In a drone's camera gimbal, this arm links the roll joint to the pitch joint, whose axes cross at a right angle. One per gimbal, 300 a year.

Datum: the centre of the roll joint's front face; x to the side, d forward along the roll axis. That face has four M2.5 threads on a 22 mm circle, and a shaft head 10 mm across standing 1 mm proud, its bore carrying two cables of 1.5 and 1 mm. The pitch axis runs along x at d = 69. The pitch joint is 40 mm across and starts at x = 18. Its lug, 17 mm wide, ends at d = 40 and has a flat at x = 38.5 with two M2.5 threads at d = 44, 10.5 mm apart. The cables enter the joint between them, at x = 41.5.

The camera sweeps a 53 mm radius about the pitch axis, inside x = 18. Cables must be guarded all the way. Where they enter the arm, a nylon bush 5 mm across, 4 mm in the bore and 1 mm long keeps them off the metal's edge. A jolt puts 20 N on the camera, at d = 69.

The arm must leave the roll face sideways, pass outside the camera's sweep and meet the lug. That makes an L, milled from 6061 plate so that both mounting faces are square to each other.

The hub is 33 mm across and 5 mm thick. A recess 10.1 mm wide fits over the shaft head and centres it. The limb is 17 mm wide, like the lug, and 7 mm thick, from x = 35 to 42. Its end is thinned to 3.5 mm and laps onto the lug's flat. It stops 20.3 mm from the pitch axis, clear of the round housing.

The jolt gives 20 N x 66 mm = 1,320 N mm in the hub's arm, about 23 MPa with the groove taken off. The bend has radii of 15 mm inside and 20 mm outside.

The cables come through a 5 mm eye and lie in a groove 4 mm wide and 2.8 mm deep along the inside, which a cover strip can shut. The last 20 mm are forked, so they pass between the two screws into the joint. The fork is open right through, and alone it would leave the cables unguarded for those 20 mm. So both cables wear a common shrink sleeve, 30 mm long with a 0.25 mm wall, from under the strip into the joint; at about 3 by 2 mm it fits the groove. From the fork's root to the joint the cables run about 22 mm, which leaves the sleeve 4 mm more at each end. It is shrunk on before the strip is bonded and the pitch joint is fitted.

The part in CadQuery (millimetres):

```python
"""Side arm. The origin is the centre of the roll joint's front face; d runs along -z."""

import cadquery as cq

CLEAR = {2: 2.2, 2.5: 2.7, 3: 3.2}          # close clearance holes
JOINT_D = 40
BELL_SCREWS = 22
INLET_D = 5
SHAFT_HEAD_D = 10
SHAFT_HEAD = 1
LUG_TO, LUG_TOP, LUG_SCREWS = 29, 20.5, [(25, -5.25), (25, 5.25)]
LINK_W, LINK_HUB_D, LINK_HUB_T, LINK_IN, LINK_OUT = 17, 33, 5, 17, 24
PILOT_D, PILOT_DEPTH, LAP_CLEAR, LAP_GAP = SHAFT_HEAD_D + 0.1, SHAFT_HEAD + 0.2, 0.3, 0.1
GROOVE_W, GROOVE_DEPTH, GROOVE_CUTTER, FORK_LENGTH, LINK_EYE = 4, 2.8, 20, 20, INLET_D
SIDE_ARM = (18, 69, 15, 20)


def link_groove(sizes):
    """Where the centre of the disc cutter runs along the inside of an arm, as (x, z): from the hub, round the bend, to the lap."""
    face, drop, inner, _ = sizes
    x, z, bend = face + LINK_IN + GROOVE_DEPTH - GROOVE_CUTTER / 2, GROOVE_DEPTH - LINK_HUB_T - GROOVE_CUTTER / 2, inner + GROOVE_DEPTH - GROOVE_CUTTER / 2
    return [(LINK_EYE, z), (x - bend, z), (x, z - bend), (x, LUG_TO - drop)]


sizes = SIDE_ARM

face, drop, inner, outer = sizes
shoulder, tip = LUG_TO + LAP_GAP - drop, JOINT_D / 2 + LAP_CLEAR - drop
side = [(0, 0), (face + LINK_OUT, 0), (face + LINK_OUT, tip), (face + LUG_TOP, tip), (face + LUG_TOP, shoulder), (face + LINK_IN, shoulder), (face + LINK_IN, -LINK_HUB_T), (0, -LINK_HUB_T)]
path = link_groove(sizes)

link = (
    cq.Workplane("XZ")
    .polyline(side).close()
    .extrude(LINK_W / 2, both=True)
    .edges("|Y").edges(cq.selectors.NearestToPointSelector((face + LINK_IN, 0, -LINK_HUB_T)))
    .fillet(inner)
    .edges("|Y").edges(cq.selectors.NearestToPointSelector((face + LINK_OUT, 0, 0)))
    .fillet(outer)
)

hub = cq.Workplane("XY").circle(LINK_HUB_D / 2).extrude(-LINK_HUB_T)
link = (
    link.union(hub)
    .edges("|Z")
    .edges(cq.selectors.BoxSelector((0.1, -LINK_W, -LINK_HUB_T), (LINK_HUB_D / 2 - 0.1, LINK_W, 0)))
    .fillet(4.2)
)

groove = (
    cq.Workplane("XZ")
    .moveTo(path[0][0], path[0][1] + GROOVE_CUTTER / 2)
    .lineTo(path[1][0], path[1][1] + GROOVE_CUTTER / 2)
    .tangentArcPoint((path[2][0] + GROOVE_CUTTER / 2, path[2][1]), relative=False)
    .lineTo(path[3][0] + GROOVE_CUTTER / 2, path[3][1])
    .lineTo(path[0][0], path[3][1])
    .close()
    .extrude(GROOVE_W / 2, both=True)
)
disc = cq.Workplane("XZ").moveTo(*path[0]).circle(GROOVE_CUTTER / 2).extrude(GROOVE_W / 2, both=True)
link = link.cut(groove.union(disc))

# The fork is open right through: a shrink sleeve guards the cables here.
lap = cq.Workplane("YZ", origin=(face + LINK_OUT, 0, 0))
fork = lap.pushPoints([(0, tip)]).slot2D(2 * FORK_LENGTH, GROOVE_W, 90).extrude(LINK_IN - LINK_OUT)
screws = (
    lap.pushPoints([(y, x - drop) for x, y in LUG_SCREWS])
    .circle(CLEAR[2.5] / 2)
    .extrude(LINK_IN - LINK_OUT)
)
link = link.cut(fork).cut(screws)

result = (
    link.faces(">Z").workplane(origin=(0, 0, 0))
    .cboreHole(LINK_EYE, PILOT_D, PILOT_DEPTH, LINK_HUB_T)
    .polarArray(BELL_SCREWS / 2, 45, 360, 4)
    .hole(CLEAR[2.5], LINK_HUB_T)
)
```
